- The hub of a lever in a glass robot's tilting linkage. It turns on a fixed 25 mm pin.
- Two cheeks hold the pin, with 90 mm between their inner faces. On each side a 1.5 mm thrust washer and 0.2 mm of play come between cheek and hub.
- Two bronze bushes run on the pin, 30 mm outside and 22 mm long, one at each end.
- The lever is two steel plates, 10 or 12 mm thick, about 25 mm apart, that must become one rigid piece with the hub.
- Radial load up to 55 kN; slow swings through about 120° at most.
- Grease must reach both bushes from one M6 nipple. Rain and dust.
- 60 a year.

The length follows from the gap: 90 mm less two washers and two plays is 86.6 mm. Bushes at the far ends give the lever its widest stance against twisting, and each carries up to 27.5 kN on 22 x 25 mm, or 50 MPa.

Between the bushes 42.6 mm of bore stays empty. It holds grease, and one nipple in the middle feeds both inner ends. Outside, the hub is 45 mm: the 7.5 mm wall gives the nipple's M6 thread enough turns and doesn't collapse under the plates' welds.

I choose S355 because it welds without preparation of its own, and turn it from hollow bar, so little is drilled away. Weld shrinkage would spoil a finished bore, so the 30 mm seat is bored to size once the plates are on. Small chamfers lead the bushes in.

CAD program (CadQuery, mm):

```python
"""Pivot hub."""

import cadquery as cq

BOOM_W = 90
WASHER_T = 1.5
SIDE_PLAY = 0.2
BUSH_D = 30
HUB_D = 45

PIVOT_HUB_L = 2 * (BOOM_W / 2 - WASHER_T - SIDE_PLAY)

hub = (
    cq.Workplane("XY")
    .circle(HUB_D / 2)
    .circle(BUSH_D / 2)
    .extrude(PIVOT_HUB_L)
    .faces("<Z or >Z")
    .edges()
    .chamfer(0.5)
)
screw_hole = cq.Workplane("YZ", origin=(0, 0, PIVOT_HUB_L / 2)).circle(6 / 2).extrude(HUB_D)  # M6

result = hub.cut(screw_hole)
```
